A lid is needed for the round hub of a flying toy. It carries the hub's upper bearing and holds down what is inside. Heights are from the toy's base, angles anticlockwise from +x.

The hub's bore is 25.5 mm, its wall 0.75 mm, its top at 35.4. The wall has open notches at 270° (charging socket, 7.8 mm wide, floor at 29.9), 175° (switch, 4.6 mm, floor at 30.9), and 47.5° and 227.5° (1.5 mm, floor at 34.5). The widths are at the floor; from there up, each side leans out by 2°. Socket and switch hang under the board, with their tops at 32.6. The board's top is at 33.4; it lies on three posts at radius 10.6, at 86°, 206° and 326°, with 0.95 mm pilot holes for 1.2 × 5 mm tapping screws, whose heads are 2.3 mm across and 1 mm high. The board is cut away round the centre and the motor, by a slot that is 7.6 mm wide at the motor and open to the board's edge.

The motor's tail, 6.9 mm across, ends at 34.0, 6 mm out at 20°. The bush is 3.5 × 2 mm, its top face at 35.5, on a 2 mm spindle. Cooling air must pass. A charge light beside the socket should show. Above 35.7 things stand still while you spin. 500,000 yearly.

The lid has to locate a bearing, so its edge matters most. It is a 0.9 mm plate, 25.3 mm across, with 0.1 mm of room all round in the bore. Two keys in the narrow notches set its angle, and tabs close the wall above socket and switch. On one side the socket's tab steps back 0.25 mm and ends at 33.5, which bares the board's edge and lets the charge light out.

It is moulded in polypropylene. The bush presses into a 3.42 mm seat in a central boss. Three bosses reach down to 33.4 mm, so the screws that hold the lid also clamp the board. Their heads sink flush, clear of the still parts above.

A pad stops 0.15 mm above the motor and keeps it from climbing out. Two 1.6 mm pegs on its outer side steady the tail against the central boss. Four arc slots, 2 mm wide, let the cooling air in.

The model, in CadQuery:

```python
"""Hub cover."""

import math
import cadquery as cq

draft = 1
lean = math.tan(math.radians(draft))
lead_in = 0.3
grip = 0.08  # interference of the bush in its seat
play = 0.1  # room between mouldings that only locate each other
tower_r, tower_in_r, tower_z = 13.5, 12.75, 35.4  # at the top
floor_top_z = 18.0
usb_a, usb_notch_w, usb_notch_z = 270, 7.8, 29.9
switch_a, switch_notch_w, switch_notch_z = 175, 4.6, 30.9
key_angles, key_w = (47.5, 227.5), 1.5
spindle_hole_d = 2.4
bush_d = 3.5
bush_l = 2
bush_proud = 0.1
bush_boss_d = 4.9
module = 0.4
pinion_teeth = 9
gear_teeth = 21
centres = module * (pinion_teeth + gear_teeth) / 2
motor_a = 20
motor_l = 16
motor_tail_d = 6.9
steady_d, steady_l, steady_a = 1.6, 1.9, 40
cover_vents = (6, 2, (28, 118, 208, 298), 34)
board_t = 0.8
board_z = 32.6
posts = 3
post_a = 86
post_r = 10.6
cover_r = tower_in_r - play
cover_t, cover_boss_d, cover_seat_z = 0.9, 3.9, 34.35
tab_step_x, tab_step = -1.6, 0.25  # left of this the tab over the socket steps back and bares the board's edge, where the charge light shines out
tower_notches = ((usb_a, usb_notch_w, usb_notch_z), (switch_a, switch_notch_w, switch_notch_z), *((a, key_w, tower_z - cover_t) for a in key_angles))
clear_d = 1.5
sink_d = 2.45


def polar(r, a, centre=(0, 0)):
    return centre[0] + r * math.cos(math.radians(a)), centre[1] + r * math.sin(math.radians(a))


def across(a, r):
    """The plane square to a radius at an angle: x runs anticlockwise, y up, z outward."""
    return cq.Plane(origin=(*polar(r, a), 0), xDir=(*polar(1, a + 90), 0), normal=(*polar(1, a), 0))


def turned(points):
    """A solid turned about z from its half section."""
    return cq.Workplane("XZ").polyline(points).close().revolve(360, (0, 0, 0), (0, 1, 0))


def pin(d, z0, z1, places=((0, 0),)):
    """Round plugs from z0 to z1."""
    return cq.Workplane("XY", origin=(0, 0, z0)).pushPoints(list(places)).circle(d / 2).extrude(z1 - z0)


def notch(a, width, z0, z1, r0, r1):
    """A block across a wall at an angle, which widens from z0 toward z1."""
    open_w = width / 2 + 2 * lean * abs(z1 - z0)
    return (
        cq.Workplane(across(a, r0))
        .polyline([(-width / 2, z0), (width / 2, z0), (open_w, z1), (-open_w, z1)])
        .close()
        .extrude(r1 - r0)
    )


def vents(r, width, starts, span, z0, z1):
    """Arc slots about the origin, from z0 to z1."""
    slots = cq.Workplane("XY", origin=(0, 0, z0))
    for start in starts:
        a0 = motor_a + start
        a1, mid = a0 + span, a0 + span / 2
        slots = (
            slots.moveTo(*polar(r + width / 2, a0))
            .threePointArc(polar(r + width / 2, mid), polar(r + width / 2, a1))
            .threePointArc(polar(width / 2, a1 + 90, polar(r, a1)), polar(r - width / 2, a1))
            .threePointArc(polar(r - width / 2, mid), polar(r - width / 2, a0))
            .threePointArc(polar(width / 2, a0 - 90, polar(r, a0)), polar(r + width / 2, a0))
            .close()
        )
    return slots.extrude(z1 - z0)


def bush_seat(face_z):
    """The seat of a bush that goes down from face_z, with its lead-in and shoulder."""
    r, mouth, end_z = (bush_d - grip) / 2, 0.15, face_z - (bush_l - bush_proud)
    return turned([(0, face_z), (r + mouth, face_z), (r, face_z - mouth), (r, end_z), (0, end_z)])


under_z, board_top_z = tower_z - cover_t, board_z + board_t
tab_r, tab_z = tower_r - play, board_z + play
steady_r = (motor_tail_d + steady_d + play) / 2

# Tabs close the tower's notches above socket and switch, and two keys clock the cover
cover = cq.Workplane()
for a, width, z in tower_notches:
    cover = cover.union(notch(a, width - play, z, tower_z, post_r, tower_r))
cover = cover.intersect(
    turned([(cover_r, tab_z), (tab_r, tab_z), (tab_r, tower_z), (cover_r - 0.35, tower_z), (cover_r - 0.35, board_top_z + play), (cover_r, board_top_z + play)])
)
step = turned(
    [(post_r, board_z), (tower_r, board_z), (tower_r, tower_z), (tab_r - tab_step, tower_z), (tab_r - tab_step, board_top_z + play), (post_r, board_top_z + play)]
).intersect(
    cq.Workplane()
    .box(usb_notch_w, tower_r, tower_z, centered=False)
    .translate((tab_step_x - usb_notch_w, -post_r - tower_r, board_z))
)
cover = (
    cover.cut(step)
    .union(pin(2 * cover_r, under_z, tower_z))
    .union(pin(bush_boss_d, under_z, board_z + 0.2))
    .cut(bush_seat(tower_z))
    .cut(pin(spindle_hole_d, board_z, tower_z))
    .cut(vents(*cover_vents, under_z, tower_z))
)

# A pad keeps the motor in its pocket, and two pegs steady its tail against the boss
motor = polar(centres, motor_a)
pegs = [polar(steady_r, motor_a + a, motor) for a in (-steady_a, steady_a)]
cover = (
    cover.union(pin(2.5, under_z, floor_top_z + motor_l + 1.5 * play, [motor]))
    .union(pin(steady_d, under_z, under_z - steady_l, pegs))
    .faces("<Z")
    .edges()
    .chamfer(lead_in)
)

screws = [polar(post_r, post_a + i * 360 / posts) for i in range(posts)]
cover = (
    cover.union(pin(cover_boss_d, under_z, board_top_z, screws))
    .cut(pin(sink_d, tower_z, cover_seat_z, screws))
    .cut(pin(clear_d, board_top_z, cover_seat_z, screws))
)

result = cover
```
